This is the rear half of the body shell of a small dancing figure. Datum: middle of the hem, y to the rear, z up; sizes in mm.

- The front half meets it at y = 0. There the outline is 42.5 wide at the hem, leans in 4 degrees a side and is 29.8 high.
- A gearbox inside offers two 1.6 pilot holes in faces at y = 16.4, x = ±8.5, z = 5.
- Two legs pass through the floor. Each sweeps x 6.6 to 16.3 and y to 10. Keep 4 beyond that for fingers.
- Arm pegs, 5 in diameter, turn on axes that leave the flanks at x = ±19.8, y = 0, z = 20.5, tipped up 4 degrees. A rubber ring round each peg slides onto the wall's inside as the halves close.
- The head takes one 2 mm screw at each of x = ±13.5, z = 35.2, through slots that leave y 0 to 2.
- The head above ends at y = 22.5.
- Load: 25 N down on the top.
- 50,000 a year.

The shell is moulded in ABS and draws straight to the rear. Parting at y = 0 cuts the arm bores in half, so the 5.2 mm bores need no slides and the pegs are simply laid in.

Walls are 1.8 mm. The floor slots run to y = 14, which leaves the 4 mm beyond the legs, and their lower edges are rounded 0.7 mm. A 4 mm bridge stays between them.

Two wells sink the gearbox screws' heads to y = 17.8, with 1.4 mm of plastic under each head. Lugs 2 mm thick rise into the head's slots for the neck screws.

A stepped lip, 0.8 mm high, locates the front half. It is left out for 9 mm at each shoulder, where ramps of about 20 degrees lead the rubber rings onto the wall. A full lip would catch them.

The part in CadQuery (millimetres):

```python
"""Torso back."""

import math
import cadquery as cq

DRAFT = 0.75  # degrees, on the shells
SIDES = (1, -1)
CLEAR_D = 2.3
WELL_D = 4.3
HEAD_H = 49
HEAD_D = 45
HEAD_Z = 81
HEM_Z, HEM_W, FLANK = 27, 42.5, 4
HEM_D, TORSO_R, TORSO_EDGE, TORSO_WALL = 40, 9, 0.8, 1.8
SLOT_L, SLOT_OUT, SLOT_R, SLOT_EDGE, BRIDGE = 28, 17.3, 3, 0.7, 4  # leg slots
LUG_X, LUG_W, LUG_T, NECK_DROP = 13.5, 6, 2, 18.8  # neck lugs, screwed NECK_DROP under the head's centre
BACK_SCREW_X, BACK_SCREW_Z, BACK_SEAT_Y, BACK_PAD_Y = 8.5, 5, 17.8, 16.4
SEAM_LIP, SEAM_STEP, SEAM_GAP = 0.9, 0.8, 0.1  # stepped seam
SHOULDER_Z = 47.5
PEG_D = 5
PEG_PLAY = 0.2
RAMP_W, RAMP_L, RAMP_DEPTH = 9, 1.7, 0.6  # at the seam, ramps of 20 degrees lead each ring onto the wall
FIT = 0.15


def sin(degrees):
    return math.sin(math.radians(degrees))


def cos(degrees):
    return math.cos(math.radians(degrees))


def tan(degrees):
    return math.tan(math.radians(degrees))


def head_inset(y):
    """How far the head's draft has drawn its sides in at y."""
    return (y + HEAD_D / 2) * tan(DRAFT)


NECK_Z = HEAD_Z - HEAD_H / 2 + head_inset(0)
TORSO_H = NECK_Z - HEM_Z
SHOULDER_X = HEM_W / 2 - (SHOULDER_Z - HEM_Z) * tan(FLANK)
SHOULDER_AXIS = cq.Vector(cos(FLANK), 0, sin(FLANK))


def forward(y):
    """A sketch plane at y that looks to the front; its axes are x and z."""
    return cq.Plane((0, y, 0), (1, 0, 0), (0, -1, 0))


def rearward(y):
    """A sketch plane at y that looks to the rear; its axes are -x and z."""
    return cq.Plane((0, y, 0), (-1, 0, 0), (0, 1, 0))


def paired(spots):
    """Each (x, z) with its mirror image."""
    return [(side * x, z) for x, z in spots for side in SIDES]


def posts(plane, spots, d, length, taper=0.5):
    """Round bosses, pins or holes that stand on a plane."""
    one = cq.Solid.makeCone(d / 2, d / 2 - length * tan(taper), length)
    return cq.Workplane(plane).pushPoints(spots).eachpoint(lambda loc: one.moved(loc), True, combine=True)


def torso_body(inset=0):
    """The front half of the torso as a solid, drawn in by inset."""
    low, high = inset, TORSO_H - inset
    bottom = HEM_W / 2 - inset - low * tan(FLANK)
    top = HEM_W / 2 - inset - high * tan(FLANK)
    front = (
        cq.Workplane(cq.Plane((0, inset - HEM_D / 2, 0), (1, 0, 0), (0, -cos(FLANK), sin(FLANK))))
        .rect(200, 200)
        .extrude(20)
    )
    return (
        cq.Workplane(forward(0))
        .polyline([(-bottom, low), (bottom, low), (top, high), (-top, high)])
        .close()
        .extrude(HEM_D / 2, taper=DRAFT)
        .cut(front)
        .faces("<Y")
        .edges()
        .filter(lambda e: abs(e.Center().x) > 1)
        .fillet(TORSO_R - inset)
        .faces("<Z or >Z")
        .edges()
        .filter(lambda e: e.Center().y < -1)
        .fillet(max(TORSO_EDGE - inset, 0.4))
    )


def shoulder_plane(side):
    """The flank at a shoulder, in the torso's coordinates, looking outward."""
    return cq.Plane(
        (side * SHOULDER_X, 0, SHOULDER_Z - HEM_Z),
        (0, 1, 0),
        (side * SHOULDER_AXIS.x, 0, SHOULDER_AXIS.z),
    )


def seam_band(inset, depth):
    """A ring of the wall at the seam, from inset to the wall's inside, that reaches forward by depth."""
    face = torso_body(inset).faces(">Y").val()
    band = cq.Solid.extrudeLinear(face, cq.Vector(0, -depth, 0))
    return cq.Workplane(obj=band).cut(torso_body(TORSO_WALL))


def torso_half():
    """What both halves share, lying as the front one."""
    screw_z = HEAD_Z - NECK_DROP - HEM_Z
    root = TORSO_H - SEAM_LIP / 2
    # Neck lugs
    lugs = (
        cq.Workplane(forward(0))
        .pushPoints(paired([(LUG_X, (root + screw_z) / 2)]))
        .rect(LUG_W, screw_z - root)
        .extrude(LUG_T)
    )
    screws = cq.Workplane(forward(0)).pushPoints(paired([(LUG_X, screw_z)]))
    lugs = lugs.union(screws.circle(LUG_W / 2).extrude(LUG_T)).cut(screws.circle(CLEAR_D / 2).extrude(LUG_T))
    return torso_body().cut(torso_body(TORSO_WALL)).union(lugs)


def floor_slot(z, x, width, length, corner, height):
    """A drafted slot that runs from -length to +length in y."""
    narrow = width / 2 - length * tan(DRAFT)
    return (
        cq.Workplane("XY", origin=(x, 0, z))
        .polyline([
            (width / 2, 0), (narrow, length), (-narrow, length),
            (-width / 2, 0), (-narrow, -length), (narrow, -length),
        ])
        .close()
        .extrude(height)
        .edges("|Z")
        .edges("<Y or >Y")
        .fillet(corner)
    )


def torso_openings():
    """Leg slots, the bores for the arms and the ramps for their rings"""
    seam = -SEAM_STEP - SEAM_GAP
    openings = cq.Workplane()
    for side in SIDES:
        slot = floor_slot(-1, side * (SLOT_OUT + BRIDGE / 2) / 2, SLOT_OUT - BRIDGE / 2, SLOT_L / 2, SLOT_R, TORSO_WALL + 2)
        flank = shoulder_plane(side)
        ramp = (
            cq.Workplane(cq.Plane(flank.toWorldCoords((0, 0, -TORSO_WALL)), flank.xDir, flank.xDir.cross(flank.zDir)))
            .polyline([
                (seam - 2 * RAMP_L, -RAMP_DEPTH), (2 * RAMP_L, -RAMP_DEPTH),
                (0, RAMP_DEPTH), (seam, RAMP_DEPTH),
            ])
            .close()
            .extrude(RAMP_W / 2, both=True)
        )
        bore = cq.Workplane(flank).circle((PEG_D + PEG_PLAY) / 2).extrude(1.5 * TORSO_WALL, both=True)
        openings = openings.union(slot).union(ramp).union(bore)
    return openings


wells = paired([(BACK_SCREW_X, BACK_SCREW_Z)])

# Wells for the two screws into the gearbox
part = (
    posts(rearward(-HEM_D / 2), wells, WELL_D + 2.2, HEM_D / 2 - BACK_PAD_Y)
    .intersect(torso_body(TORSO_WALL / 2))
    .union(torso_half())
    .mirror("XZ")
    .cut(posts(forward(HEM_D / 2), wells, WELL_D, HEM_D / 2 - BACK_SEAT_Y))
    .cut(cq.Workplane(forward(BACK_SEAT_Y)).pushPoints(wells).circle(CLEAR_D / 2).extrude(BACK_SEAT_Y - BACK_PAD_Y))
)

# The lip is left out where the rings pass
lip = seam_band(SEAM_LIP + SEAM_GAP, SEAM_STEP)
for side in SIDES:
    lip = lip.cut(cq.Workplane(shoulder_plane(side)).box(RAMP_W, RAMP_W, 3 * TORSO_WALL))

part = part.union(lip).cut(torso_openings())

# The leg slots' edges on the underside
slot_rims = cq.selectors.BoxSelector((-SLOT_OUT - FIT, 1, -1), (SLOT_OUT + FIT, SLOT_L / 2 + FIT, 1))
result = part.faces("<Z").edges(slot_rims).fillet(SLOT_EDGE)
```
